- Fills the gap between a robot's chassis and its lowered lifting deck at one end, so that the two don't rattle metal on metal.
- Measured from the robot's end face and centreline: the deck's end tube covers 0 to 152 mm inward and ±898 mm across. Its long edges are rounded to 12 mm.
- The gap between the flat top plate and the tube is 4 mm when lowered, as drawn; the welded chassis and deck each hold 3 mm each way.
- An opening in the top plate begins 130 mm inward.
- The deck weighs about 580 kg, and its four cylinders pull it down with up to 21 kN in all when it is lowered under power. Its lifting gear has its own end stop; if the deck meets the strip first, the strip bears half of both, about 13.5 kN.
- Dry hall, with traces of hydraulic oil.
- 80 a year.

Oil may reach this strip, so it is NBR. It is a plain rectangle, laser-cut from 4 mm sheet, which needs no mould; it is glued to the top plate.

The thickness equals the gap as drawn, where the strip just touches the lowered tube and the lifting gear still reaches its own stop. The real gap can be 3 + 3 = 6 mm off: up to 10 mm, or none at all, with the tube landing on the plate 2 mm before the stop. Rubber this wide and thin hardly gives: in a narrower gap a 4 mm strip holds the deck off that stop. So before the strip is cut, lower the deck without it and measure the gap along the tube. If it is under 2 mm anywhere, the parts as drawn leave no room for a strip: lift the deck off and put equal steel shims, 4 mm at most, under the flanges of all four cylinders, so that the deck stops higher and the smallest gap is 2 mm. Then take sheet no thicker than the smallest gap. Prop the raised deck while the strip is glued. If the deck did rest on it, 13.5 kN over the 1,794 x 90 mm that lies under the tube's flat would press with only 0.084 MPa.

The length stops 1 mm short of the tube at each end, so nothing shows beyond it. The 100 mm width, set 2 mm back from the end face, stays wholly under the tube and ends 28 mm before the opening. Corners have a 3 mm radius.

CAD program (OpenSCAD, mm):

```openscad
// Rest strip, lying flat.
//
// The origin is the middle of its underside, on the robot's centreline and 52 mm inward from the end face; x runs across the robot.
// TOP_Z and DECK_Z are heights over the floor.

$fn = 96;

TOP_Z = 359;
TOP_T = 12;
TOP_FACE = TOP_Z + TOP_T;
REST_STRIP = [1794, 100, 3];  // length, width, corner radius
DECK_Z = 375;

thickness = DECK_Z - TOP_FACE;

module rounded_rectangle(length, width, r) {
    offset(r = r)
        square([length - 2 * r, width - 2 * r], center = true);
}

linear_extrude(height = thickness)
    rounded_rectangle(REST_STRIP[0], REST_STRIP[1], REST_STRIP[2]);
```
